In the front hub of a four-wheel-drive paddy machine, a shaft joins the driven gear to the wheel's hub.

Datum: the plane where gear and hub meet.

- The gear has a hexagon bore, 27.1 mm across flats, reaching 125 mm inward. The hub has the same bore, reaching 80 mm outward.
- At each end a 37 mm washer, 3 mm thick, on an M12 x 25 bolt closes the bore and holds the stack together.
- Torque: up to 600 N m, both ways.
- The wheel carries 2.6 kN, doubled in jolts, 52 mm outward of the datum, while it turns.
- The wheel must come off in the field with a spanner.
- Grease inside the gear case, mud outside.
- Needed: 600 a year.

The bores settle the section: bright hexagon bar, 27 mm across flats to h11, which slides in with 0.1 to 0.23 mm of play. Sawing it to length is the whole shaping step, with no splines or keyways.

The stress settles the material. 600 N m gives about 162 MPa of shear in this hexagon. Mild steel yields in shear at about 136 MPa and would twist. The doubled wheel load adds 270 N m of bending at the datum plane, or 132 MPa. Together that is about 310 MPa, which tempered 42CrMo4 carries with more than twice the strength.

The shaft is 205 mm long, as long as the two bores. It has to be sawn on the minus side, or the washers would seat on the shaft and leave the hub loose.

Both ends are tapped M12, 30 mm deep. The bolts engage 22 mm, and the holes end well short of the datum plane, where bending is greatest. Blackening protects it in store.

The model, in CadQuery:

```python
"""Front wheel shaft. z runs outward from its inner end; the plane where gear and hub meet lies at z = 125."""

import math
import cadquery as cq

WHEEL_HEX = 27
PITCH = {3: 0.5, 4: 0.7, 5: 0.8, 6: 1, 8: 1.25, 10: 1.5, 12: 1.75, 16: 2}
HUB_SPLIT = 512
HUB_Y = 548
HUB_LENGTH = 80
KNUCKLE_FLOOR = 74


def cos(angle):
    return math.cos(math.radians(angle))


def tan(angle):
    return math.tan(math.radians(angle))


def tapped(d, z0, z1):
    """Blind tapped hole: thread from z0 to z1, and the tap drill two pitches further."""
    s, core = math.copysign(1, z1 - z0), (d - PITCH[d]) / 2
    floor = z1 + s * 2 * PITCH[d]
    thread = cq.Workplane("XY", origin=(0, 0, z0)).circle(d / 2).extrude(z1 - z0)
    drill = cq.Workplane("XY", origin=(0, 0, z0)).circle(core).extrude(floor - z0)
    tip = cq.Solid.makeCone(core, 0, core * tan(20), cq.Vector(0, 0, floor), cq.Vector(0, 0, s))
    return thread.union(drill).union(cq.Workplane(obj=tip))


def make_front_wheel_shaft():
    return hex_shaft(WHEEL_HEX, HUB_Y + HUB_LENGTH - HUB_SPLIT + KNUCKLE_FLOOR + 15, 12)


def hex_shaft(flats, length, thread):
    return (
        cq.Workplane("XY")
        .polygon(6, flats / cos(30))
        .extrude(length)
        .cut(tapped(thread, 0, 2.5 * thread))
        .cut(tapped(thread, length, length - 2.5 * thread))
    )


result = make_front_wheel_shaft()
```
